- Holds two cable sockets and a junction box under the floor of a robot track's cable trough.
- Datum: the middle of the face that the box lies on; heights are measured down from the trough's underside.
- Trough: three holes for M8 screws, 27 mm in front of that face, at 0 and ±170 mm across.
- Sockets: bulkhead housings, plugged from the front, centred 75 mm down and 95 mm to either side. Each needs an opening of 112 x 35 mm and four M4 screws at ±65 and ±16 mm from its centre.
- Junction box: 380 mm wide and 120 mm high, 4.2 kg, 200 mm deep, fixed by M6 screws at ±180 mm, 35 and 115 mm down. The box is earthed, and this piece must be earthed to it.
- A pull on the plugs of 200 N.
- Coolant mist. Sixty a year.

Sockets and box share one upright face, and the trough above offers a level one. A single right-angle bend joins them, so this is one piece of laser-cut sheet.

The upright face is 400 mm wide and 135 mm deep, which covers the box and its screws. The flange is 45 mm deep and turns to the front, over the plugs. That leaves the back free for the box and puts 18 mm of sheet beyond the centres of the M8 holes.

S235 sheet of 4 mm gives the M4 screws more than five turns of thread, so no nuts are needed behind the sockets, where the box is. A 200 N pull 75 mm below the flange makes 15 N m, and the box's weight adds 4 N m. Across the 400 mm bend that is about 18 MPa.

The openings and the M8 and M6 clearance holes are cut flat, before bending. The panel is painted against the mist. The box's screws get serrated washers on bare patches, which earth the panel to the box.

The model, in CadQuery:

```python
"""Connector panel, drawn where it stands on the track: y runs along the bed from its end, z up from the shop floor.

The brief's datum is at x = 0, y = PANEL_X, and the trough's underside at z = TROUGH_Z.
The plugs are on the +y side; FRONT points to -y, toward the box.
"""

import cadquery as cq

CLEAR = {4: 4.5, 6: 6.6, 8: 9, 10: 11, 12: 13.5, 16: 17.5, 20: 22}
BEAM_TUBE = (160, 160, 8)
BEARER_TUBE = (100, 60, 6)
BEAM_Z = 1035
BEAM_LOW = BEAM_Z - BEAM_TUBE[1] / 2
TROUGH_Z = BEAM_LOW + BEARER_TUBE[1]
PANEL_T, PANEL_W, PANEL_X, PANEL_Z = 4, 400, 4740, 940
PANEL_PATH = [(PANEL_X + 45, TROUGH_Z), (PANEL_X, TROUGH_Z), (PANEL_X, PANEL_Z - 60)]
PANEL_BOLTS = [(PANEL_X + 27, y) for y in (-170, 0, 170)]
SOCKET_YS, SOCKET_CUT, SOCKET_SCREWS = (-95, 95), (112, 35, 2), [(y, z) for y in (-65, 65) for z in (-16, 16)]  # size 24B heavy-duty housing
JUNCTION_SCREWS = [(y, z) for y in (-180, 180) for z in (-40, 40)]

FRONT = cq.Workplane("XZ", origin=(0, PANEL_X, PANEL_Z))
TOP = cq.Workplane("XY", origin=(0, 0, TROUGH_Z))

# The folded sheet; the inner bend radius is one thickness
inner = [
    (PANEL_X + PANEL_T, PANEL_Z - 60),
    (PANEL_X + PANEL_T, TROUGH_Z - PANEL_T),
    (PANEL_X + 45, TROUGH_Z - PANEL_T),
]
panel = (
    cq.Workplane("YZ")
    .polyline(PANEL_PATH + inner)
    .close()
    .extrude(PANEL_W / 2, both=True)
    .edges("|X")
    .edges(cq.selectors.NearestToPointSelector((0, PANEL_X, TROUGH_Z)))
    .fillet(2 * PANEL_T)
    .edges("|X")
    .edges(cq.selectors.NearestToPointSelector((0, PANEL_X + PANEL_T, TROUGH_Z - PANEL_T)))
    .fillet(PANEL_T)
)

width, height, radius = SOCKET_CUT
sockets = (
    cq.Sketch()
    .push([(y, 0) for y in SOCKET_YS])
    .rect(width, height)
    .reset()
    .vertices()
    .fillet(radius)
    .reset()
)

panel = (
    panel.copyWorkplane(TOP)
    .pushPoints([(y, x) for x, y in PANEL_BOLTS])
    .hole(CLEAR[8], PANEL_T)
    .copyWorkplane(FRONT)
    .placeSketch(sockets)
    .cutBlind(-PANEL_T)
    .copyWorkplane(FRONT)
    .pushPoints([(y + u, v) for y in SOCKET_YS for u, v in SOCKET_SCREWS])
    .hole(4, PANEL_T)
    .copyWorkplane(FRONT)
    .pushPoints(JUNCTION_SCREWS)
    .hole(CLEAR[6], PANEL_T)
)

result = panel
```
